The input gear of a planetary gearbox, held at one end by a hollow steel hub. Take the hub's front face as zero.

Ahead of it, from 0.59 to 8.59 mm, run five planets of 25 teeth, module 0.5, 20°, with their axes 18.75 mm from ours. The gear needs 50 teeth. A carrier disc turns 9.15 mm ahead of zero. Behind zero the hub offers a 12 H7 bore, 10 mm deep, with a 0.5 mm chamfer at its mouth, in steel of 30 HRC; a motor shaft ends 10.5 mm behind zero. Grease must not pass through the hub to the motor.

Peak torque is 15.3 Nm, both ways, or about 240 N at each planet. The gear turns at up to 10,000 rpm and should add little inertia. It must run true in the hub at any angle. We cannot grind flanks after hardening. 3,000 a year.

Gear and fastening are one piece: a toothed head with a stub that is pressed into the hub and plugs it against the grease. The steel is 16MnCr5, turned and knurled, hobbed, then case-hardened at teeth and knurl and tumbled.

The stub is 12.04 mm and 10 mm long, with two jobs kept apart. Its end stays soft and is ground true to the teeth, so it centres the gear. At its root a hard straight knurl, 3.5 mm long, cuts its own splines into the softer hub at any angle. The chamfer of the bore leaves 3 mm of it in the steel. At the peak it carries 15.3 / 0.006 = 2,550 N, or 22.5 MPa over that surface. A relief 1.1 mm wide between the two takes the chips.

The teeth are 8.6 mm wide, for planets of 8 mm. They are thinned by 0.024 mm, to allow for growth in the quench. A hollow of 20 mm, 6 mm deep, saves inertia and leaves 1.9 mm under the tooth roots.

The model, in FreeCAD:

```python
"""Sun. z = 0 is the free end of the teeth. The knurl is drawn plain."""

import FreeCAD as App
import Part
from FreeCAD import Vector
from math import acos, cos, pi, radians, sin, tan

FLANGE_LENGTH = 12.5
RING_LENGTH = 34.5
ADAPTER_LENGTH = 31
LEAD_IN = 0.5  # chamfer of seats and spigots
SMALL_LEAD_IN = 0.3
ROOT = 0.4  # radius of turned inside corners
RING_AT = FLANGE_LENGTH
ADAPTER_AT = RING_AT + RING_LENGTH
MOTOR_AT = ADAPTER_AT + ADAPTER_LENGTH
MODULE = 0.5
PRESSURE_ANGLE = 20
SUN_TEETH = 50
SUN_THINNING = 0.024  # off each tooth, for backlash, for what sun and planets grow in the quench, and for the play of the housing that holds the hub
SUN_TIP_D = MODULE * (SUN_TEETH + 2)
ROOT_RADIUS = 0.38 * MODULE
OVERRUN = 0.2  # of a tooth's outline past the turned blank
SUN_WIDTH = 8.6
SUN_HOLLOW_D = 20  # saves inertia and evens the section for the quench
SUN_HOLLOW_DEPTH = 6
SUN_HOLLOW_ROOT = 1
RELIEF_DEPTH = 0.2
MOTOR_SHAFT_LENGTH = 30
HUB_AT = 37.5
STUB_BORE = 12  # H7
STUB_D = STUB_BORE + 0.04  # pressed in at any angle, it closes the hub against the grease
STUB_LENGTH = MOTOR_AT - MOTOR_SHAFT_LENGTH - 0.5 - HUB_AT  # ends short of the motor's shaft
KNURL_LENGTH = 3.5  # the stub's ground end centres the sun; then a straight knurl at its root, case-hardened with the teeth, cuts into the hub and takes the torque
KNURL_RELIEF = 1.1  # between the two

ORIGIN, AXIS = Vector(0, 0, 0), Vector(0, 0, 1)


def section(*corners):
    """The half section of a round piece, from (diameter, z) corners."""
    points = [Vector(d / 2, 0, z) for d, z in corners]
    return Part.Face(Part.makePolygon(points + points[:1]))


def rims(piece, *places):
    """The circular edges about z at these (diameter, z)."""
    rounds = [e for e in piece.Edges if isinstance(e.Curve, Part.Circle)]
    return [e for d, z in places for e in rounds
            if abs(2 * e.Curve.Radius - d) < 1e-4 and (e.Curve.Center - Vector(0, 0, z)).Length < 1e-4]


def polar(radius, angle):
    return Vector(radius * cos(angle), radius * sin(angle), 0)


def flank(teeth, inner_d, outer_d, thickness, points=5):
    """(radius, angle from the tooth's middle) along an involute flank, from the inside out."""
    pitch_r, pressure = MODULE * teeth / 2, radians(PRESSURE_ANGLE)
    base_r = pitch_r * cos(pressure)
    start = max(base_r, inner_d / 2)
    radii = [start + (outer_d / 2 - start) * (k / (points - 1)) ** 1.5 for k in range(points)]
    involute = lambda a: tan(a) - a
    return [(r, thickness / (2 * pitch_r) + involute(pressure) - involute(acos(base_r / r))) for r in radii]


def toothed(teeth, side, root_d, tip_d, first=0.0):
    """The outline of a spur gear with this flank; arcs through root_d and tip_d join the flanks.
    Its first tooth stands so many pitches from +X."""
    (foot_r, foot), (head_r, head), pitch = side[0], side[-1], 2 * pi / teeth
    flanks = []
    for way in (-1, 1):
        curve = Part.BSplineCurve()
        curve.interpolate([polar(r, way * a) for r, a in side])
        flanks.append(curve.toShape())
    tip = Part.Arc(polar(head_r, -head), polar(tip_d / 2, 0), polar(head_r, head)).toShape()
    root = Part.Arc(polar(foot_r, foot), polar(root_d / 2, pitch / 2), polar(foot_r, pitch - foot)).toShape()
    tooth = [flanks[0], tip, flanks[1], root]
    return Part.Face(Part.Wire([edge.rotated(ORIGIN, AXIS, (k + first) * 360 / teeth)
                                for k in range(teeth) for edge in tooth]))


def spur(teeth, thinning):
    """Teeth with round roots; they run out past the turned tip circle."""
    root_d, tip_d = MODULE * (teeth - 2.5), MODULE * (teeth + 2) + OVERRUN
    return toothed(teeth, flank(teeth, root_d + 2 * ROOT_RADIUS, tip_d, pi * MODULE / 2 - thinning), root_d, tip_d)


end, relief_d, relief_from = SUN_WIDTH + STUB_LENGTH, STUB_D - 2 * RELIEF_DEPTH, SUN_WIDTH + KNURL_LENGTH
half = section((0, SUN_HOLLOW_DEPTH), (SUN_HOLLOW_D, SUN_HOLLOW_DEPTH), (SUN_HOLLOW_D, 0), (SUN_TIP_D, 0),
               (SUN_TIP_D, SUN_WIDTH), (STUB_D, SUN_WIDTH), (STUB_D, relief_from), (relief_d, relief_from),
               (relief_d, relief_from + KNURL_RELIEF), (STUB_D, relief_from + KNURL_RELIEF), (STUB_D, end), (0, end))
half = half.rotated(ORIGIN, AXIS, 180 / SUN_TEETH)  # puts the seam in a gap between teeth
sun = half.revolve(ORIGIN, AXIS, 360)
sun = sun.makeChamfer(SMALL_LEAD_IN, rims(sun, (SUN_TIP_D, 0), (SUN_TIP_D, SUN_WIDTH), (SUN_HOLLOW_D, 0)))
sun = sun.makeChamfer(LEAD_IN, rims(sun, (STUB_D, end)))
sun = sun.makeFillet(ROOT, rims(sun, (STUB_D, SUN_WIDTH)))
sun = sun.makeFillet(SUN_HOLLOW_ROOT, rims(sun, (SUN_HOLLOW_D, SUN_HOLLOW_DEPTH)))
sun = sun.common(spur(SUN_TEETH, SUN_THINNING).extrude(Vector(0, 0, end)))

result = sun
Part.show(result)
```
